A manipulator's tool hangs on a turning steel housing and must stay at the angle where the operator leaves it. Design the friction piece that holds it.

- Housing: 84 mm across at its upper end, which stops 2 mm below the fixed foot plate. Datum: its axis.
- Foot plate: a single M6 thread, 58 mm from the axis, is available for holding the piece.
- A spring on an M5 screw supplies 100 N, 58 mm from the axis on the opposite side.
- Height available under the foot plate: 36 mm up to 64 mm from the axis, which leaves room for the M6 screw's head, and 16 mm farther out.
- At 90° to the M6 thread, a fixed buffer comes within 64 mm of the axis.
- The loaded tool drifts with about 2.7 Nm. It turns through 331° by hand, without grease.
- Production is six a year.

A slit ring makes the most of one small spring. It is held at one lug and squeezed at the opposite one, so its two halves close like tongs. The spring acts 104 mm from the middle of the held side, and the housing lies 46 mm from it. Each half then presses with about 226 N.

At a friction of 0.32, and with a factor of 1.27 for pressure spread round the bore, the two halves hold 2 × 226 × 0.042 × 0.32 × 1.27 = 7.7 Nm. Even at 0.2 they hold 4.8 Nm, still above the drift.

Phenolic laminate runs dry on steel and bends enough to close. The ring is 8 mm thick radially and 12.7 mm high, milled from plate. Its outside radius of 50 mm clears the buffer by 14 mm.

The slit is 3.2 mm wide, which leaves travel as the bore wears. Radii of 3.5 mm where the lugs meet the ring keep cracks from starting there.

The model, in FreeCAD:

```python
"""Swivel collar."""

import FreeCAD as App
import Part
from FreeCAD import Vector

T13 = 12.7
CLEAR = {5: 5.5, 6: 6.6, 8: 9, 10: 11}  # clearance holes, ISO 273
SWIVEL_SPIGOT = 84
COLLAR, COLLAR_R, COLLAR_LUG, COLLAR_SLIT, COLLAR_ROOT_R = 100, 58, (19, 8), 3.175, 3.5


def collar_blank():
    width, end = COLLAR_LUG
    reach = COLLAR_R + end
    lugs = Part.makeBox(width, 2 * reach, T13, Vector(-width / 2, -reach, 0))
    lugs = lugs.makeFillet(2, [e for e in lugs.Edges if e.BoundBox.ZLength > T13 / 2])
    blank = Part.makeCylinder(COLLAR / 2, T13).fuse(lugs).removeSplitter()
    roots = [
        e for e in blank.Edges
        if e.BoundBox.ZLength > T13 / 2
        and abs(abs(e.CenterOfMass.x) - width / 2) < 0.01
        and abs(e.CenterOfMass.y) < COLLAR / 2
    ]
    return blank.makeFillet(COLLAR_ROOT_R, roots)


collar = collar_blank()
collar = collar.cut(Part.makeCylinder(SWIVEL_SPIGOT / 2, T13 + 2, Vector(0, 0, -1)))
collar = collar.cut(Part.makeBox(COLLAR_SLIT, COLLAR, T13 + 2, Vector(-COLLAR_SLIT / 2, -COLLAR, -1)))
collar = collar.cut(Part.makeCylinder(CLEAR[6] / 2, T13 + 2, Vector(0, COLLAR_R, -1)))
collar = collar.cut(
    Part.makeCylinder(CLEAR[5] / 2, COLLAR, Vector(-COLLAR / 2, -COLLAR_R, T13 / 2), Vector(1, 0, 0))
)

result = collar.removeSplitter()
Part.show(result)
```
